Carries the mix tank above the freezing cylinder of a soft serve machine. Datum: the cylinder's axis at the front panel's front face, y to the back, z up.

- Tank: 260 mm across, centred at y 170, on foam pads whose underside is at z 110. Full, it weighs about 17 kg.
- Front support: the front panel's rear face at y 1.5, between its side flanges, 427 mm apart.
- Rear support: a bulkhead's top edge at z 108.5, y 260 to 262, 406 mm wide.
- Both supports are welded on.
- The cylinder's insulation reaches z 85 in the middle.
- A 19 mm feed pipe passes at x 0, y 235. It is cold and mustn't touch.
- A float switch's nut and lead need a 32 mm way at x −70, y 120.
- Spilt mix and condensation.
- 200 a year.

The tank needs a flat floor on a bulkhead whose top is 1.5 mm below the pads, so the deck is 1.5 mm sheet. Stainless 304 stands the spills.

It is 422 mm wide, which slips between the front panel's flanges, and runs 300 mm back to just beyond the tank's rear edge. Its left and right sides, 300 mm long, fold down by 20 mm. They pass outside the bulkhead and beside the round insulation, where there is room.

The sheet under the tank does most of the work; the folds stand some 80 mm outside the tank and stiffen the edges. Spread over 258 mm between the supports, 170 N gives 5.5 N m. The 260 mm of flat sheet under the tank, less the float switch's 32 mm hole, has about 86 mm³, so even without the folds the stress is 64 MPa, under a third of 304's proof stress of about 210 MPa.

The feed pipe gets a 25 mm hole, 3 mm clear all round, so the deck doesn't draw cold from it. The float switch gets its 32 mm.

The sheet is laser-cut, folded, welded in and passivated.

The part in build123d (millimetres):

```python
"""Tank deck. Its top is at z 0 here, which is z 110 from the cylinder's axis; x and y are as in the brief."""

from build123d import *

X, Y, Z = (1, 0, 0), (0, 1, 0), (0, 0, 1)
PANEL_W = 430
PANEL_T = 1.5
INLET_Y = 235
TANK_Y = 170
TANK_D = 260
NECK_D = 19
FLOAT_AT = (-70, 120)
FLOAT_WAY = 32
PLANES, WAYS = {"x": Plane.YZ, "y": Plane.XZ, "z": Plane.XY}, {"x": X, "y": Y, "z": Z}


def across(axis, at=0):
    """The sketch plane square to an axis. Its two coordinates are the other axes, in the order x, y, z."""
    return PLANES[axis].offset(-at if axis == "y" else at)


def holes(axis, points, d, start, end, mode=Mode.SUBTRACT):
    with BuildSketch(across(axis, start)) as circles:
        with Locations(*points):
            Circle(d / 2)
    extrude(circles.sketch, amount=end - start, dir=WAYS[axis], mode=mode)


def strip(plane, points, t, radii=None):
    """Section of bent sheet. One face follows the points and the metal lies to their left; radii are inside, t if not given."""
    near = [Vector(p) for p in points]
    lefts = [Vector(Z).cross((b - a).normalized()) for a, b in zip(near, near[1:])]
    far = [p + (a + b) * (t / (1 + a.dot(b))) for p, a, b in zip(near, lefts[:1] + lefts, lefts + lefts[-1:])]
    with BuildSketch(plane) as section:
        Polygon(*near, *far[::-1], align=None)
        for k, r in enumerate(radii or [t] * (len(points) - 2), 1):
            inside, outside = (far[k], near[k]) if lefts[k - 1].cross(lefts[k]).Z > 0 else (near[k], far[k])
            fillet(section.vertices().sort_by_distance(inside)[0], r)
            fillet(section.vertices().sort_by_distance(outside)[0], r + t)
    return section.sketch


half, t = PANEL_W / 2 - 4, PANEL_T
with BuildPart() as deck:
    extrude(strip(across("y", t), [(half, -20), (half, 0), (-half, 0), (-half, -20)], t), amount=TANK_Y + TANK_D / 2, dir=Y)
    holes("z", [(0, INLET_Y)], NECK_D + 6, -t, 0)
    holes("z", [FLOAT_AT], FLOAT_WAY, -t, 0)

result = deck.part
```
